- Leads eight wires through the middle of a robot joint, and turns an encoder ring with the joint's output at the far end.
- Datum: the stop in the output flange, z = 0. The flange's bore is Ø17 H7 and 37 mm long; the stop has a Ø14 opening.
- The motor shaft turns round the tube at 3,000 rpm, with a bore of Ø18.
- A seal for a 17 mm shaft runs on the tube from z = 62.3 to 65.3.
- A ball bearing with a 17 mm bore steadies it from z = 116.6 to 120.6. Both slide on from the far end.
- The encoder ring has a 16 mm bore and is 5 mm long. With a 0.5 mm shim under it, its face lies at z = 127.1.
- No play is allowed between output and encoder ring.
- The wires' 13 mm plug is fitted after threading.
- A nylon bush, Ø13.95 with an 11 mm bore, is glued 5 mm deep into the tube's far end and guards the wires.
- 1,500 a year.

The tube must be thin, straight and smooth, and its grip in the flange alone turns the encoder ring. I turn it from 42CrMo4 and grind the outside for the running seal.

The bore is 14 mm, equal to the opening in the stop, so the wires meet no step there, and it takes the bush at the far end. That leaves a 1.5 mm wall.

The first 31.5 mm are up to 17.04 mm in diameter and are pressed into the flange bore. A screw or key would need wall that is not there, and could bring play. Beyond the press seat the tube drops to 16.99 mm, so that seal and bearing slide on, with 0.5 mm left to the turning shaft.

At z = 121.6 a shoulder leads to a 15.97 mm neck. The shim and the encoder ring stop on it, and the ring's face ends level with the tube at 127.1 mm. The ring's bore is 0.03 mm wider than the neck, so the ring is bonded on with a removable retaining compound, which takes up this play. The neck's wall is 1 mm, which is enough because the ring puts almost no load on it.

The shoulder's outer edge stands 0.5 mm above the neck, and left sharp it could cut the seal's lip as the seal slides on. So this edge has a 0.1 mm radius, polished after grinding, and the seal goes on over a tapered sleeve, 16.95 mm outside, that covers the neck. From sleeve to tube the lip then climbs only 0.02 mm, over the radius. The sleeve also passes the bearing's bore, and comes off before the shim and the encoder ring go on.

CAD program (build123d, mm):

```python
"""Large cable tube. Pressed into the output flange; the shaft seal and the tube bearing slide on over its ground length, and the output's encoder ring stops on its shoulder."""

from math import cos, pi, radians, sin
from typing import NamedTuple
from build123d import *

class Bolts(NamedTuple):
    """A circle of screws or pins: thread size, count, pitch circle and the angle of the first."""
    m: float
    count: int
    pcd: float
    start: float = 0
    uneven: tuple = ()  # all their angles, where they aren't evenly spaced

    @property
    def angles(self):
        return self.uneven or [self.start + 360 * k / self.count for k in range(self.count)]

    @property
    def spots(self):
        return [polar(self.pcd / 2, angle) for angle in self.angles]


class Ring(NamedTuple):
    """A bearing, seal, spacer or magnet ring."""
    bore: float
    d: float
    width: float


class Groove(NamedTuple):
    """An O-ring's groove in a face: mean diameter, width and cord. The cord is squeezed by a quarter."""
    d: float
    width: float
    cord: float

    @property
    def depth(self):
        return 0.75 * self.cord

    @property
    def ring(self):
        return self.d - self.cord, self.cord


class Cap(NamedTuple):
    """A cover on a housing's slanted opening, drawn and screwed on along its own z."""
    rim: float  # height at which the cut crosses the joint's axis
    lean: float  # of its z from the cut's normal, toward the joint's axis
    crown: tuple  # half length and half width of the top
    shift: float  # of the top, toward the port
    height: float
    edge: float  # radius round the top
    dome: float  # rise of the round lid; 0 where a plate lies in the top
    wall: float
    screws: list  # places in the cut: up the slope, across
    screw: tuple  # thread and length
    seat: float  # of the screw heads above the cut
    pocket_d: float


class Encoder(NamedTuple):
    """A nonius chip, the pole width and track spacing that it is made for, and the pole pairs of its ring's outer track; the inner track has one less."""
    chip: str
    pole: float
    spacing: float
    pairs: int

    @property
    def r(self):
        """Radius at which the chip lies over both tracks."""
        return round(self.pairs * self.pole / pi - self.spacing / 2, 1)


def polar(r, angle):
    return r * cos(radians(angle)), r * sin(radians(angle))


RATIO, EFFICIENCY = 100, 0.7
FIT = 0.03  # clearance of pilots, off the shaft
CLOSE_FIT = 0.01  # of the seats that centre a gear or a bearing
SPOT_FACE = 1  # cast on inside each port, and cut away under its washers
GAP = 1  # between parts that turn past each other
BOARD_T = 1.6
LIP_ROOM = 2
TUBE_STOP = 1.5  # lip in an output flange that its cable tube is pressed against
READ_HEAD, READ_GAP = (5, 5, 0.9), 0.4
BOARD_SHIM = Ring(3, 6, 0.5)  # shim packs are made up to suit, from 0 to 1 in steps of 0.1
WASHER = {3: Ring(3.2, 7, 0.5), 5: Ring(5.3, 10, 1)}


class JointSize:
    """The two joint sizes, as size(large, small). A joint's origin is where its axis meets the axis of its side port;
    z points to the cap, the output looks down, and the port looks along x."""

    def __init__(s, name):
        def size(large, small):
            return large if name == "Large" else small

        s.name, s.size, s.axes = name, size, size((1, 2, 3), (4, 5, 6))
        # Housing, band and cap
        s.shell_d = size(116, 78)
        s.step = size(148.4, 110.7)  # between the origins of two coupled housings
        s.port_end = size(68.5, 49.5)  # from the origin to the band on the port
        s.throat = size(66, 46)  # where the filled inner corner begins
        s.band = size(Ring(112, 117, 7), Ring(76, 79, 5))
        s.cap = size(Cap(13, 22.5, (44, 44), 8, 49, 5, 2, 2.8, [(u, v) for u in (-54, 55.5) for v in (-26, 26)], (3, 10), 3.6, 8),
                     Cap(1, 22.5, (30, 30), 6, 41, 4, 2, 2.2, [(u, v) for u in (-41, 41) for v in (-19, 19)], (2.5, 8), 2.8, 6))
        # Inside of the housing and its port
        s.wall = size(4.5, 3.5)
        s.seat_x, s.port_wall = size(62, 44), size(7, 4.5)
        s.socket_d, s.pilot_d, s.pilot_len = size(109, 73), size(30, 18), size(6, 4.5)
        s.coupling, s.coupling_thread = size(Bolts(5, 8, 62, 22.5), Bolts(3, 8, 34, 22.5)), size(7.5, 5.8)
        s.washer, s.spot_d = WASHER[s.coupling.m], size(11, 8)
        s.dowel, s.dowel_len = Bolts(size(4, 3), 1, s.coupling.pcd), size(10, 6)
        s.dowel_in, s.dowel_out = s.dowel_len / 2 + 1, s.dowel_len / 2 - 1  # pressed in, standing out
        s.nose_d, s.ledge_bore, s.ledge_t = size(108, 72), size(90, 61), size(12.5, 9.5)
        s.mount_thread = size(9.1, 6.8)  # blind, so that no water passes the module screws
        s.lug_d, s.lug_len = size(9, 5.6), size(6, 5)
        s.cord = size(1.5, 1)  # of the O-rings on spigots, pilots and collars
        s.face_groove = size(Groove(70, 1.5, 1), Groove(40, 1.5, 1))  # in the output flange, outside its screws
        # Output flange, its bearing and seal
        s.cross, s.roller = size(Ring(60, 90, 13), Ring(30, 55, 10)), size(4.9, 3.8)
        s.cross_inner_d, s.cross_outer_d = size(68, 37), size(80, 47)  # shoulders
        s.nut, s.nut_pitch, s.nut_holes = size(Ring(60, 72, 4), Ring(30, 41, 3)), size(0.75, 0.5), size(Bolts(3, 4, 66), Bolts(2.5, 4, 35))
        s.nut_relief = Ring(s.nut.bore - 2 * s.nut_pitch, s.nut.d, 2 * s.nut_pitch)
        s.seal = size(Ring(75, 85, 5), Ring(45, 52, 4))
        s.disc_t, s.ring_t, s.ring_boss_d, s.ring_pilot = size(10, 7), size(4.5, 3), size(90, 58), size(3.2, 2.3)
        s.mount = size(Bolts(4, 8, 98, 22.5), Bolts(3, 8, 66, 22.5))
        s.ring_bolts, s.mount_dowel = Bolts(s.mount.m, 8, s.mount.pcd), Bolts(s.dowel.m, 1, s.mount.pcd, 56.25)
        s.service = Bolts(size(8, 6), 1, s.mount.pcd, 110)  # hole in a port, through which the module screws of the joint beyond it come out
        s.flange_t, s.neck_d, s.register = size(22, 14), size(89, 54), size(3, 2.5)
        s.collar_len = size(7, 5)  # of the gear case, sealed in the bore of the housing's ledge
        s.pilot_groove_z, s.collar_groove_z = size(1.35, 0.8), s.flange_t + s.collar_len / 2  # over the gear case's end face
        # Strain wave set
        s.gear, s.average, s.peak = size(25, 14), size(140, 14), size(204, 36)  # N m that it may carry
        s.spline = size(Ring(63.5, 85, 10), Ring(35.6, 50, 6))
        s.spline_bolts = size(Bolts(4, 16, 75, 11.25), Bolts(3, 8, 44, 22.5))
        s.cup_depth, s.boss = size(21.8, 18.5), size(Ring(20, 40, 5), Ring(11, 23, 3))
        s.cup_bolts, s.cup_thread = size(Bolts(6, 8, 30), Bolts(4, 6, 17)), size(12.5, 8)  # class 12.9: their grip holds 230 and 43 N m
        s.cup_dowels = size(Bolts(4, 4, 34, 22.5), Bolts(3, 2, 18.5, 30))  # should the screws' grip slip, these pass the peak torque, at 240 and 275 MPa
        s.cam_bolts, s.cam_recess = size(Bolts(3, 4, 29), Bolts(2, 4, 16.5)), 2
        s.cup_room_d = size(64.5, 36.4)
        s.gear_groove = size(Groove(68, 1.5, 1), Groove(38.6, 1, 0.6))  # on both faces of the circular spline
        # Motor, its shaft and case
        s.stator, s.winding, s.stator_rim = size(Ring(55, 76, 22), Ring(35, 50, 8)), size(4.5, 3.5), size(2, 1.6)
        s.rotor, s.torque, s.amps = size(Ring(44, 53.8, 26), Ring(26, 33.8, 12)), size(1.8, 0.25), size(11.8, 2.8)
        s.rated = min(round(s.torque * RATIO * EFFICIENCY), s.average)
        s.front = size(Ring(35, 44, 5), Ring(20, 27, 4))
        s.rear = size(Ring(30, 37, 4), Ring(17, 23, 4))
        s.wave, s.wave_t, s.waves = size(Ring(34.2, 36.8, 1.3), Ring(20.6, 22.8, 0.7)), size(0.4, 0.25), 4  # as narrow as the rear bearing's outer ring
        s.shaft_bore, s.shaft_flats = size(18, 10), size(28, 16)
        s.shaft_seal = size(Ring(17, 23, 3), Ring(9, 13, 3))  # runs on the cable tube, and keeps the gear's grease from the brake
        s.adapter_d, s.adapter_t = size(89, 60), size(6.6, 5)
        s.case_d, s.case_wall = size(86, 58), size(6, 5)
        s.case_bolts = size(Bolts(3, 4, 81, 45), Bolts(2, 4, 54, 45))
        s.notch_w, s.notch_h = size(6.5, 5), size(4.5, 1)  # for the heads of these
        s.window_w, s.window_h, s.window_x = size(14, 10), size(11, 8), size(34, 21)  # way out for the motor's leads
        s.lead_angles = size({"motor": -10, "brake": 110}, {"motor": -20, "brake": 26})
        # Brake, encoders, cable tube and boards
        s.brake, s.brake_torque, s.brake_watts = size(Ring(38, 74, 11), Ring(23, 42, 10)), size(2, 0.3), size(9, 4)
        s.brake_bolts, s.brake_seat = size(Bolts(3, 3, 67, 15), Bolts(2, 3, 37, 120)), size(7, 6)
        s.brake_leaf, s.brake_disc_d = 1.5, size(60, 32)
        s.hub_d, s.hub_len, s.hub_disc, s.hub_recess = size(36, 22), 7.1, 1.6, 0.4
        s.hub_screws, s.hub_screw_z = Bolts(2.5, 2, s.hub_d), 4  # on the shaft's flats
        s.tail = size(Ring(17, 23, 4), Ring(9, 14, 4.5))
        s.motor_ring, s.output_ring = size(Ring(41, 56, 1.6), Ring(29, 44, 1.6)), size(Ring(16, 35, 5), Ring(8.4, 24, 5))
        s.ring_shim = Ring(s.output_ring.bore, size(22, 12), BOARD_SHIM.width)
        s.encoders = size((Encoder("iC-MU", 1.28, 3.6, 64), Encoder("iC-MU150", 1.5, 3.6, 32)),
                          (Encoder("iC-MU200", 2, 4, 32), Encoder("iC-MU200", 2, 4, 16)))  # motor, output
        s.heads = [(0, -s.encoders[0].r), (0, s.encoders[1].r)]
        s.bush, s.bus_d = size(Ring(11, 14, 5), Ring(5.4, 7, 5)), size(3.8, 3.1)
        s.tube_d, s.tube_bore = s.tail.bore, s.bush.d
        s.tube_press = size(0.04, 0.03)  # upper limit of the tube's seat over the flange's H7 bore, about s6; this fit alone turns the output's encoder ring
        s.board_d, s.plug_way_at = size(72, 57), size((0, 0), (0, -2.5))  # in the encoder board, clear of the output's read head
        s.board_notches, s.board_notch_d = size([-39, 39], list(s.lead_angles.values())), size(6, 8)  # for the cap's bosses; for the leads
        s.posts = Bolts(size(3, 2.5), 4, size(64, 51), uneven=(60, 150, 210, 300))
        s.spacer = size(Ring(3.2, 6, 4.5), Ring(2.7, 5, 4.5))
        s.stack_at = size((-20, 3), (-15, 3))  # connector between the two boards
        s.plugs = size({"port": (18, 10), "tube": (2.5, 14), "motor": (16.5, -5), "brake": (-12, 27.5)},
                       {"port": (15, 2.5), "tube": (2, 15), "motor": (14.4, -9.4), "brake": (16.5, 12.5)})
        s.plug_ways = {"port": 0, "tube": 180, "motor": 0, "brake": size(90, 0)}  # in which their mouths look
        # Heights on the joint's axis
        s.out_end = s.step - s.port_end - s.band.width
        s.face_z = s.seat_x - s.step
        s.pilot_z = s.face_z - s.pilot_len
        s.cross_z = s.face_z + s.disc_t + GAP
        s.gear_case_z = s.cross_z - s.ring_pilot
        s.ledge_z = s.gear_case_z + s.flange_t
        s.nut_z = s.cross_z + s.cross.width
        s.cup_z = s.nut_z + s.nut.width
        s.spigot_z = s.cup_z + s.boss.width - 0.5
        s.spline_z = s.cup_z + s.cup_depth
        s.adapter_z = s.spline_z + s.spline.width
        s.shaft_z = s.adapter_z - s.cam_recess
        s.case_z = s.adapter_z + s.adapter_t
        s.spline_head_z = s.case_z - s.spline_bolts.m - 0.1
        s.stator_z = s.case_z + GAP + s.winding
        s.rotor_z = s.stator_z + (s.stator.width - s.rotor.width) / 2
        s.wall_z = s.stator_z + s.stator.width + s.winding + GAP
        s.rear_z = s.wall_z - 0.5
        s.brake_z = s.wall_z + s.case_wall
        s.hub_z = s.brake_z + s.brake.width - 2.5
        s.rings_z = s.hub_z + s.hub_len
        s.shaft_end_z = s.rings_z - s.hub_recess - 1
        s.tube_z, s.tube_end_z = s.pilot_z + TUBE_STOP, s.rings_z + s.motor_ring.width
        s.shoulder_z = s.tube_end_z - s.output_ring.width - s.ring_shim.width
        s.tail_z = s.shoulder_z - GAP - s.tail.width
        s.encoder_z = s.tube_end_z + READ_GAP + READ_HEAD[2]
        s.driver_z = s.encoder_z + BOARD_T + s.spacer.width
        s.post_z = s.brake_z + size(s.brake.width, 0) + BOARD_SHIM.width  # the large brake carries the boards on its back
        s.standoff = (s.posts.m, round(s.encoder_z - s.post_z), size(4, 5))
        s.socket_depth = s.port_end + s.band.width - s.seat_x  # from a port's seat to the far edge of its band
        s.mouth, s.cast_wall = s.socket_depth - LIP_ROOM, s.port_wall + SPOT_FACE


LARGE = JointSize("Large")


def half_section(*corners, edge=chamfer):
    """Half section about z through corners (diameter, height); a third number breaks that corner."""
    with BuildSketch(Plane.XZ) as half:
        with BuildLine():
            Polyline(*[(d / 2, z) for d, z, *_ in corners], close=True)
        make_face()
        for d, z, *broken in corners:
            if broken:
                edge(half.vertices().sort_by_distance((d / 2, z, 0))[0], broken[0])
    return half.sketch


s = LARGE
stock = 0

seat, end, tight, free = s.cup_z - s.tube_z, s.tube_end_z - s.tube_z, s.tube_d + (stock or s.tube_press), s.tube_d + (stock or -CLOSE_FIT)
shoulder, neck = s.shoulder_z - s.tube_z, s.output_ring.bore + (stock or -FIT)
with BuildPart() as tube:
    revolve(half_section((s.tube_bore, 0), (tight, 0, 0.3 + stock / 2), (tight, seat - 1), (free, seat), (free, shoulder), (neck, shoulder + s.size(0, 4) * stock),
                         (neck, end, 0.2 + stock / 2), (s.tube_bore, end, 0.2)), Axis.Z)
    fillet(tube.edges().filter_by(GeomType.CIRCLE).sort_by_distance((free / 2, 0, shoulder))[0], 0.1)  # polished, so that the shaft seal's lip slides over it uncut

result = tube.part
```
